A dispenser's piston is worked through a sleeve in two halves, closed round the finished pump from the sides. This is the rear half. Sizes in mm, sleeve pressed down; reach from the pump's axis, height from the bottle's rim.
- Piston seat: screws over the neck, thread 36 × 1.5, from height 160.9; its rim rests at 158, its ceiling is at 168.8.
- Front half: its edges stand 0.2 in front of the axis plane; it ends at height 160.3. Foot at 53.5, floor 2 thick. Outside Ø35.9 up to 56.5, Ø34.5 from 61.5 to 144, Ø40.6 at 157.7. Four rebates in each edge, 1 deep, ending at reach 1.6, 16.8 high, centred from 71.8 at 20.6 pitch, the top one 0.1 lower; floor windows 2.4 wide, 11.7 off centre, reach 7 to 9.6. Its top barb hooks into a Ø32 bore at 160.5.
- The front half brings 60 N downward.
- Pump: jacket Ø20.5; stop ring Ø28, top at 145.6; nut below 52.3.
- Steam at 121 °C.
- 20,000 a year.

The piston seat pulls on the neck at every stroke. A thread shared by two halves could step or spread at the seam, so this half carries the whole ring, 36 mm outside and 32 mm inside. The ring starts at height 160.5, well above the stop ring's top at 145.6, so the half can still be put on from the side. A shoulder at height 158 takes the seat's rim.

The part is moulded in PP, which bears steam and is elastic enough for snap fingers. The wall is 2 mm.

Four tongues on each side, 0.9 mm thick and 1.4 mm long, line up the seam. The front half rests on the top one of each side, and these two take its 60 N; the others have 0.1 mm of play above.

Two fingers reach 9.5 mm past the seam, just above the front half's floor. Their barbs drop 0.6 mm into its windows. The foot's hole clears the jacket by 0.2 mm.

CAD program (CadQuery, mm):

```python
"""Sleeve rear."""

from math import radians, tan
import cadquery as cq

WALL, LIP = 2, 1.4
PLAY = 0.2
SLEEVE_HOOK = 11.7
HOOK_REACH = 7
BARB = 0.6
JACKET_D = 20.5
SLEEVE_D = 34.5
SLEEVE_LOW = 53.5
FLARE_LOW = 144
FLARE_D = 40.6
FOOT_FLARE, FOOT_FLARE_H = 0.7, 8
HEAD_LOW = 158
HEAD_TOP = 172
HEAD_THREAD = 36
THREAD_LOW = 160.5
THREAD_TOP = 167.5


def spin(*corners, angle=360):
    """Revolves a half section."""
    return cq.Workplane("XZ").polyline(corners).close().revolve(angle, (0, 0, 0), (0, 1, 0))


def drafted(low, top):
    """The room between a floor and a ceiling that close in away from the seam."""
    rise = 30 * tan(radians(0.7))
    corners = [(-30, low + rise), (0, low), (30, low + rise), (30, top - rise), (0, top), (-30, top - rise)]
    return cq.Workplane("YZ").polyline(corners).close().extrude(30, both=True)


def hooks(x, face):
    """Two snap fingers on a rear shell's floor."""
    low, tip = 0.15, HOOK_REACH + 2.5
    corners = [(-20, -0.5), (0, -0.5), (0, low), (HOOK_REACH, low), (HOOK_REACH, -BARB), (HOOK_REACH + 0.6, -BARB), (tip, low + 0.3), (tip, low + 1), (-20, low + 2)]
    profile = cq.Workplane("YZ").polyline([(-reach, face + h) for reach, h in corners]).close().extrude(30, both=True)
    plan = cq.Workplane("XY", origin=(0, 0, face))
    for side in (-x, x):
        plan = plan.polyline([(side - 0.9, -tip), (side - 1.3, 20), (side + 1.3, 20), (side + 0.9, -tip)]).close()
    # The fingers end inside the wall
    within = cq.Workplane("XY", origin=(0, 0, face)).circle((SLEEVE_D - WALL) / 2).extrude(4, both=True)
    return plan.extrude(4, both=True).intersect(profile).intersect(within)


def sleeve_body(inset, angle=360):
    """The sleeve's round outer form, or the form at an inset from it."""
    shoulder, flare, neck = HEAD_LOW - 0.3 - 1.3 * inset, FLARE_D - 0.6 * inset, HEAD_THREAD / 2 - inset
    r = SLEEVE_D / 2 - inset
    return spin(
        (0, SLEEVE_LOW),
        (r + FOOT_FLARE, SLEEVE_LOW),
        (r + FOOT_FLARE, SLEEVE_LOW + 3),
        (r, SLEEVE_LOW + FOOT_FLARE_H),
        (r, FLARE_LOW),
        (flare / 2 - inset, shoulder),
        (neck + 1.3, HEAD_LOW - inset / 2),
        (neck, HEAD_LOW - inset / 2),
        (neck, THREAD_TOP + inset),
        (0, THREAD_TOP + inset),
        angle=angle,
    )


def sleeve_shell():
    """The rear half, with tongues along its seam."""
    room = sleeve_body(WALL).intersect(drafted(SLEEVE_LOW + WALL, HEAD_TOP))
    body = sleeve_body(0, angle=180).faces("<Z").edges("%CIRCLE").fillet(1.5).cut(room)

    low, count = SLEEVE_LOW + FOOT_FLARE_H, 4
    pitch = (FLARE_LOW - low) / count
    middles = [low + (k + 0.5) * pitch for k in range(count)]
    outer, inner = SLEEVE_D / 2 - WALL / 2 - 0.1, SLEEVE_D / 2 - WALL
    x = (outer + inner) / 2
    tongues = (
        cq.Workplane("XZ")
        .pushPoints([(side * x, h) for side in (-1, 1) for h in middles])
        .rect(outer - inner, pitch - 4)
        .extrude(LIP)
    )

    jacket = cq.Workplane("XY", origin=(0, 0, SLEEVE_LOW)).circle(JACKET_D / 2 + PLAY).extrude(WALL + 1)
    return body.union(tongues).cut(jacket)


# It carries the whole of the threaded neck
r = HEAD_THREAD / 2
neck = spin((r - WALL, THREAD_LOW), (r, THREAD_LOW + 0.4), (r, THREAD_TOP), (r - WALL, THREAD_TOP))

result = sleeve_shell().union(hooks(SLEEVE_HOOK, SLEEVE_LOW + WALL)).union(neck)
```
